If the height control of a patient table fails, a solid stop must end its upward travel. The moving ram has a 15 mm steel plate on each side, which may be drilled or tapped. Measured outward from that plate's face, the fixed column wall begins at 34 mm, and a 16 mm steel pin reaches in from it to 19 mm. The stop sits on the ram, its centre 52 mm below the pin's axis, and must meet the pin after 30 mm of rise. The lifting drive can push with 15 kN, shared by the two sides. Two stops a table make 300 a year, indoors and dry.

The stop is a round post, so it works in whatever position its thread ends. Its diameter follows from the travel: 52 − 30 − 8 = 14 mm radius, or 28 mm. It stands 30 mm high, overlaps the pin by 11 mm and leaves 4 mm to the column wall.

Each post takes 7.5 kN about 24.5 mm from the plate, a moment of 184 N m. An M16 stud alone would bend under that. The 28 mm shoulder bears on the plate and turns the moment into a pull of about 184 / 0.014 = 13 kN, or 102 MPa in the stud's 12.8 mm core.

The stud is 15 mm long and uses the plate's whole thickness. A 3 mm relief under the shoulder lets it seat flat. Post and stud are turned from one bar of free-cutting steel, which machines fast, and zinc-plated.

If the post were smooth all round, no spanner could tighten its shoulder against the plate, and a loose stud would take the bending alone: about 890 MPa in its core, far beyond this steel's yield. So two flats for a 24 mm spanner are milled on it, from 3 to 17 mm off the plate, where the pin does not reach.

The part in FreeCAD (millimetres):

```python
"""Ram dog."""

import FreeCAD as App
import Part
from FreeCAD import Vector

PITCH = {3: 0.5, 4: 0.7, 5: 0.8, 6: 1, 8: 1.25, 10: 1.5, 12: 1.75, 16: 2, 20: 2.5}
RAM_STUD = (16, 15)
RAM_DOG = (28, 30)
SPANNER_FLATS = (24, 3, 17)  # across, from, to: below the pin's reach


def turned(profile):
    """Revolves a profile of (radius, z) about z."""
    points = [Vector(r, 0, z) for r, z in profile]
    face = Part.Face(Part.makePolygon(points + points[:1]))
    return face.revolve(Vector(0, 0, 0), Vector(0, 0, 1), 360)


def dog_profile(d, length, across, high):
    """A post on a threaded stud, with a relief under its shoulder."""
    core = d / 2 - 0.8 * PITCH[d]
    return [(0, -length), (core, -length), (d / 2, d / 2 - core - length), (d / 2, -3), (core, -3), (core, 0), (across / 2, 0), (across / 2, high), (0, high)]


part = turned(dog_profile(*RAM_STUD, *RAM_DOG))
across, low, high = SPANNER_FLATS
for x in (-across, across):
    part = part.cut(Part.makeBox(across, 2 * across, high - low, Vector(x - across / 2, -across, low)))

result = part.removeSplitter()
Part.show(result)
```
